This is the middle body of an oil-filled underwater thruster, between a screwed nose and a screwed tail cap.

Lengths are from the nose's shoulder:
- The tail cap's shoulder is at 92 mm.
- Both caps have a 54 mm land with an O-ring, then an M52 x 1 thread that ends 16 mm from the shoulder.
- A bonded stator, 50 mm across, lies from 26 to 66 mm. Its windings stand out 6 mm at each end, 45 mm across, and its leads run to the nose.
- The leads must not be wound up by screwing.
- The rotor's bearings sit in the two caps, and 0.5 mm is left between rotor and stator.
- A clamp grips the outside at 60 mm diameter.
- Torque 1.3 N m, peak 2.6. The oil stays 0.3 bar above the sea.
- The motor's heat must reach the water. 160 a year.

With oil inside at nearly the sea's pressure, the wall has little to resist: 0.3 bar, the clamp and the motor's torque. Heat matters more, so I choose 6061 and turn it from heavy tube.

The leads decide the order. The nose is screwed in first, then the stator slides in from the tail without turning. That works because the core of an M52 x 1 thread is about 51 mm and the stator 50.

A shoulder with a 46 mm bore, from 19 to 26 mm, stops the stator and lets its windings through. The bond covers π x 50 x 40 = 6280 mm², and the peak torque loads it with under 0.02 MPa.

The wall is 3 mm at the sealing lands and 5 mm round the stator. Each mouth is chamfered for the O-ring, and each thread has a run-out behind it. The lands centre the caps, and so the rotor. Outside, stator seat, tail land and tail thread are cut in one chucking; the tube is then turned round in soft jaws and trued on its outside to 0.03 mm for the nose's land and thread. That keeps rotor and stator concentric.

The model, in build123d:

```python
"""Motor tube. The stator goes in from the tail once the nose is tight, so that its leads are not wound up.
z runs from nose to tail; the nose's shoulder is at z = 66."""

import math
from build123d import *

MOTOR_D = 60
TUBE_FROM = 66
TUBE_TO = 158
MOTOR_LAND = 54
MOTOR_THREAD = 52
STATOR_D = 50
STATOR_FROM = 92


def outline(corners, plane=Plane.XZ):
    """A face through corners (u, v); a third number rounds the corner, or chamfers it if negative."""
    marks = []
    for before, corner, after in zip(corners[-1:] + corners[:-1], corners, corners[1:] + corners[:1]):
        here, size = Vector(*corner[:2]), corner[2] if len(corner) > 2 else 0
        a, b = ((Vector(*p[:2]) - here).normalized() for p in (before, after))
        half = math.radians(a.get_angle(b)) / 2
        leg = size / math.tan(half) if size > 0 else -size
        middle = here + (a + b).normalized() * (size / math.sin(half) - size) if size > 0 else None
        marks.append((here + a * leg, middle, here + b * leg))
    edges = []
    for (start, middle, end), following in zip(marks, marks[1:] + marks[:1]):
        if middle is not None:
            edges.append(Edge.make_three_point_arc(start, middle, end))
        edges += [Edge.make_line(p, q) for p, q in ((start, end), (end, following[0]))[middle is not None:] if (p - q).length > 1e-6]
    face = Face(Wire(edges))
    return plane * (face if face.normal_at().Z > 0 else -face)


def mouth(z, way, land, thread):
    """Corners of the bore that takes a cap's land and thread, from its face at z to the end of the thread's run-out."""
    return [(land / 2 + 0.4, z), (land / 2, z + way), (land / 2, z + 7 * way), (thread / 2, z + 7 * way), (thread / 2, z + 17 * way), (thread / 2 - 0.5, z + 17 * way), (thread / 2 - 0.5, z + 19 * way)]


with BuildPart() as part:
    seat = [(STATOR_D / 2 - 2, TUBE_FROM + 19), (STATOR_D / 2 - 2, STATOR_FROM), (STATOR_D / 2, STATOR_FROM), (STATOR_D / 2, TUBE_TO - 19)]
    outside = [(MOTOR_D / 2, TUBE_TO, -0.4), (MOTOR_D / 2, TUBE_FROM, -0.4)]
    revolve(outline(mouth(TUBE_FROM, 1, MOTOR_LAND, MOTOR_THREAD) + seat + mouth(TUBE_TO, -1, MOTOR_LAND, MOTOR_THREAD)[::-1] + outside))

result = part.part
```
